A user hooks one finger into the spine of a shelved file and pulls. Your part lines that finger hole.

The spine wall is 2.2 mm thick in all: a paper label outside, then card and greyboard. It has a round hole of 25.6 mm. The label is 55 mm wide and centred on the hole across its width, but its lower end is only 19 mm below the hole's centre. The part should stay within it. Inside the spine there is free space around the hole.

The pull is up to 30 N outward, often on one side of the hole only. The edge must be kind to a bare finger, must protect the card from fraying, and must not rust in years of indoor handling. We fit one per file, 1,000,000 a year.

The part has to grip both faces of a soft wall, so I make it a hollow grommet. It is drawn from a round blank of 0.3 mm DC01 steel and nickel plated.

The barrel fills the 25.6 mm hole and leaves a 25 mm bore. Outside, a rim of 31 mm diameter stands 1 mm high and covers the cut edge of the label by 2.7 mm. Both its edges are rounded to 0.9 mm for the finger.

At assembly the barrel's end is rolled outward behind the board, which it overlaps by 1.5 mm.

The finger pulls on this end from inside the spine. Turned over flat, the end would not be kind to it: the corner could be rounded to only 0.25 mm, and the 0.3 mm cut edge would lie bare. So I make it a half-round curl of 0.9 mm outside radius, with the cut edge sunk 0.3 mm into the greyboard. That takes about 2.7 mm of barrel beyond the board.

If a quarter of the curl takes the 30 N, its cut edge presses on about 7 mm², or 4.5 MPa, where a flat end would press on 32 mm² at 1 MPa. That can dent greyboard but not pull through it.

The model, in CadQuery:

```python
"""Finger ring."""

import cadquery as cq

WRAP = 0.3
CORE = 1.7
BOARD = WRAP + CORE
LABEL_T = 0.2
RIM_T, RIM_H, RIM_R = 0.3, 1, 0.9
CURL_R, CURL_SINK = 0.9, 0.3  # curled over inside the board, with the cut edge sunk into it
RING_D = 31
RING_BORE = 25


def rim_hollow(rim_r, hole_r):
    return (
        cq.Workplane("XY")
        .circle(rim_r - RIM_T)
        .circle(hole_r + RIM_T)
        .extrude(RIM_H - RIM_T)
        .faces(">Z")
        .edges()
        .fillet(RIM_R - RIM_T)
    )


def grommet(rim_r, hole_r, grip):
    """A hollow rounded rim on z = 0, and a barrel that is turned over behind the board."""
    rim = (
        cq.Workplane("XY")
        .circle(rim_r)
        .circle(hole_r)
        .extrude(RIM_H)
        .faces(">Z")
        .edges()
        .fillet(RIM_R)
        .cut(rim_hollow(rim_r, hole_r))
    )
    barrel = cq.Workplane("XY").circle(hole_r + RIM_T).circle(hole_r).extrude(-grip)
    curl_r = hole_r + 2 * CURL_R
    curl = (
        cq.Workplane("XZ")
        .moveTo(hole_r, -grip)
        .threePointArc((hole_r + CURL_R, -grip - CURL_R), (curl_r, -grip))
        .lineTo(curl_r, CURL_SINK - grip)
        .lineTo(curl_r - RIM_T, CURL_SINK - grip)
        .lineTo(curl_r - RIM_T, -grip)
        .threePointArc((hole_r + CURL_R, RIM_T - CURL_R - grip), (hole_r + RIM_T, -grip))
        .close()
        .revolve(360, (0, 0, 0), (0, 1, 0))
    )
    return rim.union(barrel).union(curl)


result = grommet(RING_D / 2, RING_BORE / 2, BOARD + LABEL_T)
```
